This is the inner plate of a pool cleaner's rocking track leg, right side; 15,000 a year. It lies between a gearbox case, at z 59, and the track pulley, at z 65. Positions are from its pivot, an 8 mm shaft: x forward, y up, z from the cleaner's middle.

- The pulley turns on a steel sleeve, 14 outside, 12 inside, 22.5 long, at (-8, 78), z 64.7 to 87.2. In a jam the drive loads it with 154 N at z 71, and the track with up to 125 N at z 80. From z 88 the leg's outer frame can support an 8 mm end, with a 3.5 mm screw. The frame also has a 12.6 mm tube round the pivot shaft, which ends at z 63 and needs a socket.
- Cam rollers, 4 mm wide on 4 mm pins, at (19, 98.9) from z 52 and (-27, 97.1) from z 50. Each lies behind an opening of the case, 17.7 mm long and 11.5 mm wide, through which it is fitted and held.
- A fixed 6 mm peg at (-4.5, 111), mid-swing, must limit the swing to 1.75° each way.
- A 10 N spring, 8 mm across, pushes up at (34, 34), z 68.5. Its lower seat stands on the case; the seat's nearest wall, 2 mm thick, has its round end at (28, 19.9), mid-swing.
- Gear shafts, 14.2 mm across, pass through at (23, 64) and (-35.2, 57.5).

Sun and pool water.

Pulley axle, rollers and stop must keep their places relative to each other, so one injection moulding in ASA carries them all. The plate is 3 mm thick, in the 6 mm between case and pulley.

The axle is a hollow stub. A moulded stub needs draft and a steel sleeve doesn't have any, so a land at the root, 0.04 to 0.10 mm larger than the bore, grips the sleeve, and three straight ribs of the bore's own size centre it. The stub's end enters the outer frame, so it is held at both ends. Even as a cantilever, with both loads pulling the same way, it sees only (154 × 6 + 125 × 15) / 150 = 19 MPa.

Bosses reach inward to within 0.3 mm of each roller, and each grips its pin in a parallel land 2.8 mm deep. The two bosses differ by 2 mm in length, as the rollers do in level.

At 111 mm from the pivot, 3.5° is 6.8 mm, so the peg's slot is 12.85 mm long. It is 7.5 mm wide, so only its ends touch. The edge is hollowed to radii of 14 and 17 mm round the gear shafts. The spring's seat is a pocket, open outward for assembly.

The edge is also hollowed, to a radius of 11.5 mm, round the spring's lower seat. At the backward end of the swing it clears the seat's wall by 1 mm. A radius of 10.5 mm would leave 0.04 mm, less than the pivot's play, so the seat could stop the leg before the peg does.

The part in CadQuery (millimetres):

```python
"""Right leg plate. The pivot is at X -3, Y 36, not at the origin; Z is measured from the cleaner's middle."""

import math
import cadquery as cq

WALL, RIB, DRAFT = 2.5, 1.6, 0.6
PLAY, PRESS = 0.25, 0.08  # moulded running and press fits, on the diameter
APEX = (-11, 114)
PIVOT = (-3, 36)  # low, so that the swing leaves 1 mm of neutral between the gears
SWING = 3.5  # of a leg, from forward to backward gear
LEAN = SWING / 2  # of the body, in forward gear
RIM_IN = 65
LEG_IN = 88
PLATE_IN, PLATE_OUT = 60, 63  # inner leg plate
JOURNAL_D, JOURNAL_BORE, JOURNAL_L = 14, 12, 22.5  # stainless sleeves that the wheels and track gears run on
STUB_PILOT, STUB_END = 8, 93.5
SOCKET_D = 12.6
TURBINE = (-6, 100)
PIVOT_D = 8
PILOT_D = 2.6
MODULE = 1
PINION_Z = 14
WHEEL_Z = 38
RING_MODULE, OUTPUT_Z, RING_Z = 0.8, 15, 105  # 19 to 1 from the rotor: 4.8 m/min at 300 rpm
MESH = MODULE * (PINION_Z + WHEEL_Z) / 2
RING_MESH = RING_MODULE * (RING_Z - OUTPUT_Z) / 2 + 0.1  # set deep: the play of the bearings opens it again under load
END_PLAY = 0.3
BACKWARD_ANGLE = 215
CAM_AXIS = (-7, 134)
CAM_HIGH = 21.6
ROLLER_D, ROLLER_W, ROLLER_SQUEEZE = 10, 4, 0.6  # the squeeze takes up the play of roller and cam, and keeps the leg on its stop
ROLLER_LEVELS = (50, 52)  # on the long and the short lobe; the pins' heads pass over the cam's wheel
FOLLOWER_PIN_D = 4
FOLLOWER_LAND = 2.8
STOP_PEG, STOP_D = (-7.5, 147), 6
SPRING_AT = (31, 50)
SPRING_Z = 68.5
SPRING_D = 8
SPRING_FITTED = 20


def slope(run, degrees=DRAFT):
    return abs(run) * math.tan(math.radians(degrees))


def polar(at, radius, degrees):
    return (at[0] + radius * math.cos(math.radians(degrees)), at[1] + radius * math.sin(math.radians(degrees)))


def bearing_of(a, b):
    return math.degrees(math.atan2(b[1] - a[1], b[0] - a[0]))


def swung(point, degrees):
    """A point turned about the leg pivot."""
    return polar(PIVOT, math.dist(PIVOT, point), bearing_of(PIVOT, point) + degrees)


def meeting(a, from_a, b, from_b):
    """The point at these distances from a and b, on the left of the line from a to b."""
    span = math.dist(a, b)
    return polar(a, from_a, bearing_of(a, b) + math.degrees(math.acos((from_a**2 + span**2 - from_b**2) / (2 * from_a * span))))


RING_FORWARD, RING_BACKWARD = swung(APEX, LEAN), swung(APEX, -LEAN)
FORWARD = meeting(RING_FORWARD, RING_MESH, TURBINE, MESH)
BACKWARD = polar(RING_BACKWARD, RING_MESH, BACKWARD_ANGLE)
YOKE = 2 * (CAM_HIGH + ROLLER_D / 2 - ROLLER_SQUEEZE - math.dist(PIVOT, CAM_AXIS) * math.sin(math.radians(LEAN)))
FOLLOWERS = [polar(CAM_AXIS, YOKE / 2, bearing_of(PIVOT, CAM_AXIS) + turn) for turn in (-90, 90)]  # front, rear


def outline(circles, grow=0.0, z=0.0):
    """The wire of a band laid anticlockwise round circles (x, y, r); a negative r is a hollow."""
    circles = [(x, y, r + grow) for x, y, r in circles]
    normals = [bearing_of(a, b) - math.degrees(math.acos((a[2] - b[2]) / math.dist(a[:2], b[:2]))) for a, b in zip(circles, circles[1:] + circles[:1])]
    band = cq.Workplane("XY", origin=(0, 0, z)).moveTo(*polar(circles[0], circles[0][2], normals[-1]))
    for k, here in enumerate(circles):
        start, end, after = normals[k - 1], normals[k], circles[(k + 1) % len(circles)]
        sweep = (end - start) % 360 if here[2] > 0 else -((start - end) % 360)
        band = band.threePointArc(polar(here, here[2], start + sweep / 2), polar(here, here[2], end))
        band = band.lineTo(*polar(after, after[2], end))
    return band.close()


def drafted(circles, wide_z, narrow_z, grow=0.0):
    """An outline drawn from wide_z to narrow_z with draft."""
    wide = outline(circles, grow, wide_z).val()
    narrow = outline(circles, grow - slope(wide_z - narrow_z), narrow_z).val()
    return cq.Workplane(obj=cq.Solid.makeLoft([wide, narrow], True))


def posts(places, d, tip_z, root_z, draft=DRAFT):
    """Round bosses, or cored holes, d across at tip_z and wider toward root_z."""
    tip, root, height = d / 2, d / 2 + slope(tip_z - root_z, draft), abs(tip_z - root_z)
    base = cq.Workplane("XY", origin=(0, 0, min(tip_z, root_z))).pushPoints(places)
    if not draft:
        return base.circle(tip).extrude(height)
    cone = cq.Solid.makeCone(*((tip, root) if tip_z < root_z else (root, tip)), height)
    return base.eachpoint(lambda loc: cone.moved(loc), True)


def holes(places, d, floor_z, mouth_z, draft=0.0, lead=0.0):
    """Cored holes, with a lead-in chamfer at the mouth."""
    cores = posts(places, d, floor_z, mouth_z, draft)
    if lead:
        cores = cores.union(posts(places, d + 2 * slope(floor_z - mouth_z, draft) - 0.2, mouth_z - math.copysign(lead + 0.1, mouth_z - floor_z), mouth_z, 45))
    return cores


def web(a, b, root_z, tip_z, thick=RIB):
    """A rib from a to b, thick at its tip."""
    return drafted([(*a, thick / 2), (*b, thick / 2)], root_z, tip_z, slope(root_z - tip_z))


def journal_boss(at, tip_z, root_z):
    """A drafted boss with a land at its root and three straight ribs, on which a journal sleeve is pressed."""
    inward, r = math.copysign(1, root_z - tip_z), JOURNAL_BORE / 2

    def section(z, half):
        return cq.Wire.makePolygon([cq.Vector(r - 1, -half - 0.3, z), cq.Vector(r, -half, z), cq.Vector(r, half, z), cq.Vector(r - 1, half + 0.3, z)], close=True)

    rib = cq.Solid.makeLoft([section(tip_z + inward, 0.05), section(root_z, 0.3)], True)
    ribs = cq.Workplane("XY", origin=(*at, 0)).polarArray(0, 90, 360, 3).eachpoint(lambda loc: rib.moved(loc), True)
    return (
        posts([at], JOURNAL_BORE - 0.8, tip_z, root_z)
        .union(posts([at], JOURNAL_BORE + PRESS / 2, root_z - 2.8 * inward, root_z))
        .union(ribs)
    )


def pocket(way, root_z):
    """The seat of one end of the leg spring (way -1 below, 1 above), open toward the leg body"""
    x, y, tip_z = SPRING_AT[0], SPRING_AT[1] + SPRING_FITTED / 2, SPRING_Z + 3.5
    side, end = SPRING_D / 2 + 1.4, SPRING_FITTED / 2 + 1 + slope(SPRING_Z - tip_z)

    def at(dx, dy):
        return (x + dx, y + way * dy)

    seat = web(at(-side, end), at(side, end), root_z, tip_z, 2)
    for dx in (-side, side):
        seat = seat.union(web(at(dx, end), at(dx, 5), root_z, tip_z, 1.8))
    return seat.union(web(at(0, end), at(0, 5), root_z, SPRING_Z - SPRING_D / 2 - 0.4))


stop, shoulder = [swung(STOP_PEG, way * LEAN) for way in (1, -1)], RIM_IN - END_PLAY
x, y = SPRING_AT
edge = [(*PIVOT, 10.5), (x - 3, y - 2, -11.5), (x + 5, y + 15, 3), (x + 5, y + SPRING_FITTED + 1, 3), (*FORWARD, -14),
        (*FOLLOWERS[0], 7), (*STOP_PEG, 9), (*FOLLOWERS[1], 7), (*BACKWARD, -17)]

part = (
    outline(edge, 0, PLATE_IN).extrude(PLATE_OUT - PLATE_IN)
    .union(posts([APEX], JOURNAL_D + 5, shoulder, PLATE_OUT))
    .union(journal_boss(APEX, shoulder + JOURNAL_L, shoulder))
    .union(posts([APEX], JOURNAL_BORE - 1.4, LEG_IN, shoulder + JOURNAL_L))
    .union(posts([APEX], STUB_PILOT - 0.1, STUB_END - 0.2, LEG_IN))
    .cut(holes([APEX], JOURNAL_BORE - 5.4, LEG_IN - WALL, PLATE_IN, draft=DRAFT))
    .cut(holes([APEX], JOURNAL_D - 0.5, PLATE_OUT - 0.8, PLATE_IN, draft=10))
    .cut(holes([APEX], PILOT_D, LEG_IN - WALL, STUB_END - 0.2, DRAFT))
)

for at, level in zip(FOLLOWERS, ROLLER_LEVELS[::-1]):
    boss_in = level + ROLLER_W + END_PLAY
    part = (
        part.union(posts([at], 8, boss_in, PLATE_IN))
        .cut(holes([at], FOLLOWER_PIN_D - PRESS, boss_in + FOLLOWER_LAND, boss_in, lead=0.3))
        .cut(holes([at], FOLLOWER_PIN_D - PRESS, boss_in + FOLLOWER_LAND, PLATE_OUT, DRAFT))
    )

part = (
    part.union(pocket(1, PLATE_OUT))
    .union(posts([PIVOT], SOCKET_D + 4.4, PLATE_OUT + 3, PLATE_OUT))
    .union(posts([PIVOT], SOCKET_D + 1, PLATE_IN - 0.4, PLATE_IN))
    .cut(holes([PIVOT], SOCKET_D + 0.15, PLATE_OUT, PLATE_OUT + 3, DRAFT, 0.4))
    .cut(holes([PIVOT], PIVOT_D + PLAY, PLATE_OUT, PLATE_IN - 0.4, lead=0.4))
)

stop_slot = (
    cq.Workplane("XY", origin=(*[(a + b) / 2 for a, b in zip(*stop)], PLATE_IN))
    .transformed(rotate=(0, 0, bearing_of(*stop)))
    .rect(math.dist(*stop) + STOP_D + 0.06, STOP_D + 1.5)
    .extrude(PLATE_OUT - PLATE_IN)
    .edges("|Z")
    .fillet(2)
)

result = part.cut(stop_slot)
```
